Distances run rearward from the mounting face of the servo motor that this shaft serves, at 3000 rpm and up to 7.1 N m, with 390 N across it at -22.5 and 150 N along it either way. From the front it meets a pulley of 19 mm bore, from -35, with a 6 x 6 x 25 key and an M5 screw; a lip seal for 20 mm from -2 to 3; the fixed bearing, 20 mm bore, from 5.5 to 17.5, which must hold the shaft both ways; the rotor core, bore 20 ±0.028, from 24.5 to 89.5; a sliding bearing, 15 mm bore, from 95 to 106; and an encoder hub with a 1:10 taper, 8.9 mm wide at its mouth at 114 and 13 mm deep, drawn on by an M4 screw. Yearly need: 30,000.

Stiff seats and true running matter more here than strength. The front bearing sees 390 x 123 / 89 = 539 N, and the highest bending stress, from 12.6 N m at the 19.5 mm relief under its rear edge, is only 17 MPa. Tempered C45 is ample for strength, turned from bar and ground on journals, seal land, core seat and taper. The lip rubs its land at 3.1 m/s, so the land is first induction-hardened to at least 45 HRC, then plunge-ground to Ra 0.2 to 0.8, without the spiral marks that would pump water past the lip. Grinding between centres needs a 60 degree seat at each end, so the M5 hole's sink, 6.4 mm across, is cut at 60 degrees like the M4 hole's, and seats a centre over a depth of 1.2 mm; at 90 degrees it would touch one only along its inner edge.

One collar, 23.5 mm across, lies between front bearing and core and stops both. Everything forward of it steps down toward the pulley, and everything behind it toward the encoder, so each piece slides on from its own end. The seal's land is 19.9 mm so that the 20 mm bearing passes without scraping it. A groove in front of the bearing takes a retaining ring, which holds the thrust the other way.

The core's seat is knurled and its crests ground to 20.05 mm, so it grips even in the widest bore. The keyway is open at the end.

The part in CadQuery (millimetres):

```python
"""Shaft."""

from math import radians, tan
import cadquery as cq

LEAD_IN = 0.5
PITCH = {2.5: 0.45, 3: 0.5, 4: 0.7, 5: 0.8}
FRONT_BEARING_BORE, FRONT_BEARING_W = 20, 12  # 6004 2RS, fixed
REAR_BEARING_BORE, REAR_BEARING_W = 15, 11  # 6202 2RS, sliding
FRONT_BEARING_AT, REAR_BEARING_AT = 5.5, 95
FRONT_BEARING_END = FRONT_BEARING_AT + FRONT_BEARING_W
SHAFT_GROOVE_D = 19
SHAFT_GROOVE_W = 1.3
STACK_AT = 27
STACK_L = 60
STACK_END = STACK_AT + STACK_L
CORE_BORE = 20
BALANCE_T = 2.5
PACK_AT, PACK_END = STACK_AT - BALANCE_T, STACK_END + BALANCE_T
SHAFT_D, SHAFT_OUT, SEAL_LAND_D, SEAL_LAND_AT = 19, 35, 19.9, -5
KEY_W = 6
KEY_L = 25
KEY_FLOOR = 6
END_THREAD_L, END_RUN_OUT, END_SINK_D = 22, 3, 6.4
KEY_FIT = 0.03  # keyway P9
JOURNAL_FIT = 0.01  # k5
KNURL_FIT = 0.05  # over the knurl's crests, which are ground with the journals; tight in the widest punched bore
SHAFT_COLLAR_D, NECK_D, TAIL_D = 23.5, 19.5, 14
TAPER_D, TAPER_AT, TAPER_L, TAPER, STUB_THREAD_L = 9, 113, 13, 0.1, 10  # 1:10 encoder stub
STUB_RUN_OUT, STUB_SINK_D, RELIEF_W, RELIEF_DEPTH = 2.5, 5, 1.3, 0.25
SHAFT_END = TAPER_AT + TAPER_L


def slope(angle):
    return tan(radians(angle))


def revolved(points):
    """A half section (radius, z) revolved about z."""
    return cq.Workplane("XZ").polyline(points).close().revolve(360, (0, 0, 0), (0, 1, 0))


def blind_hole(d, depth, thread, sink_d):
    """Half section of a tapped hole in z = 0, going down: 60 degree countersink, thread d, drilled deeper, with a 118 degree point."""
    core = (d - PITCH[d]) / 2
    return [(0, 0), (sink_d / 2, 0), (d / 2, -(sink_d - d) / 2 / slope(30)), (d / 2, -thread),
            (core, -thread), (core, -depth), (0, -depth - core / slope(59))]


def tapped(d, thread, run_out, sink_d):
    return revolved(blind_hole(d, thread + run_out, thread, sink_d))


END_R, LAND_R, KNURL_R = SHAFT_D / 2 - 0.005, SEAL_LAND_D / 2, (CORE_BORE + KNURL_FIT) / 2
FRONT_JOURNAL_R, REAR_JOURNAL_R = (FRONT_BEARING_BORE + JOURNAL_FIT) / 2, (REAR_BEARING_BORE + JOURNAL_FIT) / 2
SHAFT_GROOVE_AT, REAR_BEARING_END = FRONT_BEARING_AT - SHAFT_GROOVE_W, REAR_BEARING_AT + REAR_BEARING_W


def taper_r(z):
    return (TAPER_D - TAPER * (z - TAPER_AT)) / 2


def shaft_profile():
    """(radius, station) from the drive end to the encoder stub."""
    collar, neck, tail = SHAFT_COLLAR_D / 2, NECK_D / 2, TAIL_D / 2
    front_relief, core_relief, rear_relief = [d / 2 - RELIEF_DEPTH for d in (FRONT_BEARING_BORE, CORE_BORE, REAR_BEARING_BORE)]
    return [
        (END_R - LEAD_IN, -SHAFT_OUT), (END_R, LEAD_IN - SHAFT_OUT), (END_R, SEAL_LAND_AT - LEAD_IN), (LAND_R, SEAL_LAND_AT),
        # Ring groove, front journal with its relief, collar
        (LAND_R, SHAFT_GROOVE_AT), (SHAFT_GROOVE_D / 2, SHAFT_GROOVE_AT), (SHAFT_GROOVE_D / 2, FRONT_BEARING_AT),
        (FRONT_JOURNAL_R, FRONT_BEARING_AT), (FRONT_JOURNAL_R, FRONT_BEARING_END - RELIEF_W),
        (front_relief, FRONT_BEARING_END - RELIEF_W), (front_relief, FRONT_BEARING_END), (collar, FRONT_BEARING_END),
        # Knurled seat of the core and rear journal with their reliefs, encoder stub
        (collar, PACK_AT), (core_relief, PACK_AT), (core_relief, PACK_AT + RELIEF_W), (KNURL_R, PACK_AT + RELIEF_W),
        (KNURL_R, PACK_END), (neck, PACK_END + 1), (neck, REAR_BEARING_AT),
        (rear_relief, REAR_BEARING_AT), (rear_relief, REAR_BEARING_AT + RELIEF_W), (REAR_JOURNAL_R, REAR_BEARING_AT + RELIEF_W),
        (REAR_JOURNAL_R, REAR_BEARING_END), (tail, REAR_BEARING_END + 1), (tail, TAPER_AT), (TAPER_D / 2, TAPER_AT),
        (taper_r(SHAFT_END - 0.3), SHAFT_END - 0.3), (taper_r(SHAFT_END - 0.3) - 0.3, SHAFT_END)]


shaft = revolved([(0, -SHAFT_OUT), *shaft_profile(), (0, SHAFT_END)])

# Keyway, open at the end
keyway = (
    cq.Workplane("XZ", origin=(0, KEY_FLOOR, -SHAFT_OUT))
    .slot2D(2 * KEY_L - KEY_FIT, KEY_W - KEY_FIT, 90)
    .extrude(-KEY_W)
)

# The countersink seats a grinding centre, as does the stub's
end_hole = (
    tapped(5, END_THREAD_L, END_RUN_OUT, END_SINK_D)
    .rotate((0, 0, 0), (1, 0, 0), 180)
    .translate((0, 0, -SHAFT_OUT))
)
stub_hole = tapped(4, STUB_THREAD_L, STUB_RUN_OUT, STUB_SINK_D).translate((0, 0, SHAFT_END))

result = shaft.cut(keyway).cut(end_hole).cut(stub_hole)
```
